To prove that a breaker's trip mechanism works, the user pushes a lever inside it from the front. Depths below run back from the breaker's front face, on the axis of the push.
- The lever lies 19.5 mm deep at rest. It must be pushed 4.1 mm and no further, and its own spring brings it back. Only this part, held in by the cover, stops it at that resting depth.
- The accessory cover has a 5.4 mm hole, ending in a flat boss face 4.5 mm deep.
- The case has a boss 9 mm across with its flat top 10.1 mm deep, and a 5.4 mm bore from there to 17 mm.
- The part goes into the case first; the cover is then fitted over it and must keep it in.
- A hand brushing the front must not trip the breaker; a small tool is used.
- Live parts lie behind, so it must insulate, and it must not feed a fire.
- 60,000 are needed each year.

The two boss faces can do all the stopping if the button has a collar between them. They are 10.1 − 4.5 = 5.6 mm apart, so a collar 1.5 mm thick leaves exactly the 4.1 mm stroke. At 7 mm across it cannot pass either 5.4 mm hole.

Ahead of the collar a 5 mm stem ends flush with the front face. A hand cannot press it in, but a screwdriver tip can. A small dimple marks its middle. Behind the collar the stem is 5.1 mm, tapering slightly for the mould, and runs in the case's bore. The button is 19.5 mm long in all, but it is the 15 mm from the collar's front face to the back end that sets where the lever rests, 4.5 + 15 = 19.5 mm deep: the lever's spring presses the button forward until the collar meets the cover, so no travel is lost and the button returns too.

I injection mould it in flame-retardant, glass-filled nylon, which insulates the user from what lies behind. A 2.2 mm hole, 10 mm deep from the back, leaves walls of 1.3 to 1.5 mm there. The front 9.5 mm stays solid, 5 mm thick and 7 mm at the collar, so it cools last, sets the moulding time and may sink a little or hold small voids.

CAD program (CadQuery, mm):

```python
"""Test button.

Depths here run forward, against the brief's: DEPTH, BUTTON_SEAT and LEVER_TOP from the breaker's
mounting face, and z from the button's back end, which touches the lever.
"""

import cadquery as cq

DEPTH = 103.5
DRAFT = 0.6
BUTTON_SEAT = 99
LEVER_TOP = 84


def drafted(diameter, start, end, draft=DRAFT):
    """A disc, extruded so that it narrows from one depth to the other."""
    normal = (0, 0, 1 if end > start else -1)
    return (
        cq.Workplane(cq.Plane((0, 0, start), (1, 0, 0), normal))
        .circle(diameter / 2)
        .extrude(abs(end - start), taper=draft)
    )


collar = BUTTON_SEAT - LEVER_TOP
button = (
    drafted(7, collar - 1.5, collar, draft=0)
    .union(drafted(5, collar, DEPTH - LEVER_TOP))
    .union(drafted(5.1, collar - 1.5, 0))
    .cut(drafted(2.2, 0, collar - 5))
    .cut(drafted(1.8, DEPTH - LEVER_TOP, DEPTH - LEVER_TOP - 0.6, 30))
)

result = button
```
